- 250 a year, one for each battery of a micro quadcopter.
- Job: stop the battery from creeping out of its slot, and shield its soft pouch from the shelf's edges.
- Battery: 25 wide, 4.3 thick, long edges rounded by 1 mm. Its top is level for 39 mm from the front end (the datum), then steps down.
- It slides in from the rear between a floor and a shelf 5.0 mm apart. A rubber band then presses it up against the shelf with about 3 N.
- The shelf has an opening 20.4 wide, from 2.2 to 26.6 mm behind the datum, and a slot 11.4 wide from 18.2 mm to its rear end. Both are centred.
- The pad stays on the battery when it is changed.

Thickness comes first. The slot leaves 5.0 − 4.3 = 0.7 mm, so a 0.5 mm pad still slides in with 0.2 mm to spare. Once the band lifts the battery, the foam is squeezed against the shelf and grips.

Self-adhesive foam sheet does this and stays on the battery. It is laser cut on its liner as a plain rectangle, 24 × 37 mm, with 1 mm corners that are less likely to peel.

The 24 mm width reaches 1.8 mm past the opening on each side, so the pad bears on the shelf along both edges. Centred on the level part of the battery, it starts 1 mm behind the front end and so catches 1.2 mm of the shelf's front strip. It ends 1 mm before the step. The band's 3 N presses across the slot; along it the pad holds by friction, about 1.5 N at an assumed coefficient of 0.5, or 15 times the weight of a 10 g battery. The hold in a crash is to be tested.

The model, in build123d:

```python
"""Cell pad. The origin is the middle of its glued underside; the battery's front end lies at y = -19.5."""

from build123d import *

PAD_W = 24
PAD_L = 37
PAD_T = 0.5
PAD_R = 1

with BuildPart() as pad:
    with BuildSketch():
        RectangleRounded(PAD_W, PAD_L, PAD_R)
    extrude(amount=PAD_T)

result = pad.part
```
